- Drives the rotary spline nut that turns a robot's tool shaft: 6 N m peak, 333 rpm, both ways.
- Datum: the nut's upper end face, z = 0. Its hub is Ø43.5, with six M5 threads on Ø36, 9 deep. A Ø20 shaft slides through.
- Belt: 3 mm pitch, round-tooth (3GT), 9 wide, from a 20-tooth pinion; ratio 3.6:1. Guides elsewhere keep it between z = −6.5 and +4.5.
- Below: standing screw heads up to z = −8, out to radius 35.5.
- Above: another pulley's screw heads pass at z = 7.1, out to radius 20.3.
- Low inertia wanted. Dry, indoor. 1,500 a year.

The ratio asks for 72 teeth, which makes the rim 68 mm across. Between the screw heads above and below there are only 15 mm, so the pulley is a cup over the end of the nut. Its 43.5 mm bore centres on the hub, and the belt runs partly round the nut instead of wholly above it.

The rim is 12 high, from −7 to +5, so the belt stays on the teeth wherever its guides let it go, and no flanges are needed. Low M5 button heads with lock washers stand 3.35 high. On a flat top they would reach 8.35 and hit the neighbour's, so I sink them 2.5 into a recess. They then end at 5.85, with 1.3 to spare, over a web 2.5 thick.

6061 keeps the inertia down. The teeth are hobbed in an oversize blank; then the rim, cup and recess are turned and the holes drilled.

CAD program (CadQuery, mm):

```python
"""Roll pulley. Here z = 0 is the rim's lower end; the nut's upper end face, the brief's datum, is at z = 7."""

import math
import cadquery as cq

CLEAR = {3: 3.4, 4: 4.5, 5: 5.5, 8: 9}


def polar(radius, angle, x=0):
    return x + radius * math.cos(math.radians(angle)), radius * math.sin(math.radians(angle))


def circle_of(count, across, start=0, x=0):
    return [polar(across / 2, start + 360 * k / count, x) for k in range(count)]


LEAD_IN = 0.5
SPLINE_HUB = 43.5
BELT_PITCH = 3
PITCH_LINE = 0.38
GROOVE_3GT = [(1.15, 0), (0.99, 0.06), (0.9, 0.22), (0.8, 0.59), (0.61, 0.93), (0.32, 1.11), (0, 1.17)]  # half width and depth along three arcs: land, flank, root
SECOND_TEETH = (20, 72)
PULLEY_HIGH = 12
PULLEY_WEB = 5
PULLEY_BORE = 21
ROLL_PULLEY_SPOTS = circle_of(6, 36)
HEAD_RECESS = (5.25, 2.5)


def tip_radius(teeth):
    return teeth * BELT_PITCH / (2 * math.pi) - PITCH_LINE


def groove_mouth(teeth):
    """How far from a pulley's axis the mouth of a groove lies."""
    return math.sqrt(tip_radius(teeth) ** 2 - GROOVE_3GT[0][0] ** 2)


def belt_grooves(teeth, z0, z1):
    """The round grooves for a 3GT belt, with a groove on +x."""
    side = [(-deep, half) for half, deep in GROOVE_3GT]
    points = side + [(x, -y) for x, y in side[-2::-1]]
    groove = (
        cq.Workplane("XY", origin=(0, 0, z0))
        .moveTo(*points[0])
        .threePointArc(points[1], points[2])
        .threePointArc(points[3], points[4])
        .threePointArc(points[6], points[8])
        .threePointArc(points[9], points[10])
        .threePointArc(points[11], points[12])
        .threePointArc((1, 0), points[0])
        .close()
        .extrude(z1 - z0)
        .val()
    )
    return (
        cq.Workplane("XY")
        .polarArray(groove_mouth(teeth), 0, 360, teeth)
        .eachpoint(lambda loc: groove.moved(loc), True)
    )


def nut_pulley_profile(teeth, hub, spots):
    """A cup that is located on a nut's hub; its web is at the top, under a recess for the screws' heads."""
    tip, cup, bore, web = tip_radius(teeth), hub / 2, PULLEY_BORE / 2, PULLEY_HIGH - PULLEY_WEB
    recess, floor = math.hypot(*spots[0]) + HEAD_RECESS[0], PULLEY_HIGH - HEAD_RECESS[1]
    return [(cup + LEAD_IN, 0), (tip - LEAD_IN, 0), (tip, LEAD_IN), (tip, PULLEY_HIGH - LEAD_IN), (tip - LEAD_IN, PULLEY_HIGH),
            (recess, PULLEY_HIGH), (recess, floor), (bore, floor), (bore, web), (cup, web), (cup, LEAD_IN)]


teeth = SECOND_TEETH[1]
hub = SPLINE_HUB
spots = ROLL_PULLEY_SPOTS

screw_holes = cq.Workplane("XY").pushPoints(spots).circle(CLEAR[5] / 2).extrude(PULLEY_HIGH)

pulley = (
    cq.Workplane("XZ")
    .polyline(nut_pulley_profile(teeth, hub, spots))
    .close()
    .revolve(360, (0, 0, 0), (0, 1, 0))
    .cut(belt_grooves(teeth, 0, PULLEY_HIGH))
    .cut(screw_holes)
)

result = pulley
```
